We need a stiffener for the inside of a wing skin, to stop the thin sheet from buckling between the spars.

- Skin: 0.8 mm aluminium. It must carry 30 MPa of shear without buckling.
- Stiffeners run along the span in parallel lines, 95 mm apart.
- Measured from the wing's middle, a root rib's face lies at 350 mm and a pylon rib's face at 2,830 mm. The part runs between them and touches neither.
- Light ribs in between have notches 28 mm wide. These leave 24 mm of depth under the skin.
- The outside of the skin must stay smooth, without fasteners along these lines.
- Sixteen go into each wing, 160 a year.

The stiffener needs a flat foot to bond to the skin and an upright leg to resist bending. A plain angle does both. I choose 20 × 20 × 1.2 in 6061, sawn to length. It passes the 28 × 24 notches with room for adhesive and for some error in the ribs' positions.

The foot also narrows the free strip of skin, from 95 to 75 mm. Taking its edges as simply supported, the strip buckles in shear at 5.35 × 63,500 × (0.8 / 75)² = 39 MPa, above the 30 MPa asked for. With a foot only a few millimetres wide, the strip would be close to 95 mm and buckle at about 24 MPa.

The ribs' faces are 2,480 apart. A length of 2,470 leaves 5 mm at each end, so the skin can be lowered into place with its stiffeners already bonded on.

The model, in CadQuery:

```python
"""Centre stringer."""

import cadquery as cq

PYLON_X = 2940
TIP_RIB_X = 5300
STRINGER, STRINGER_T, STRINGER_GAP = 20, 1.2, 5
ROOT_RIB_T = 20
LOAD_RIB_T = 8
POST_W = 200
POST_SHIM = 2
LOAD_RIB_X = POST_W / 2 + POST_SHIM
HOOK_X = 340
MOUNT_X = HOOK_X

STRINGER_ENDS = {"Centre": (MOUNT_X + ROOT_RIB_T / 2, PYLON_X - LOAD_RIB_X - LOAD_RIB_T), "Outer": (PYLON_X + LOAD_RIB_X + LOAD_RIB_T, TIP_RIB_X)}


def stringer(start, end):
    """An angle with its corner on the x axis. start and end are measured from the wing's middle, but x = 0 is the middle of the angle's own length.
    Between two of them the skin bears 30 MPa of shear without buckling."""
    return (
        cq.Workplane("YZ")
        .polyline([
            (0, 0),
            (STRINGER, 0),
            (STRINGER, STRINGER_T),
            (STRINGER_T, STRINGER_T),
            (STRINGER_T, STRINGER),
            (0, STRINGER),
        ])
        .close()
        .extrude((end - start) / 2 - STRINGER_GAP, both=True)
    )


result = stringer(*STRINGER_ENDS["Centre"])
```
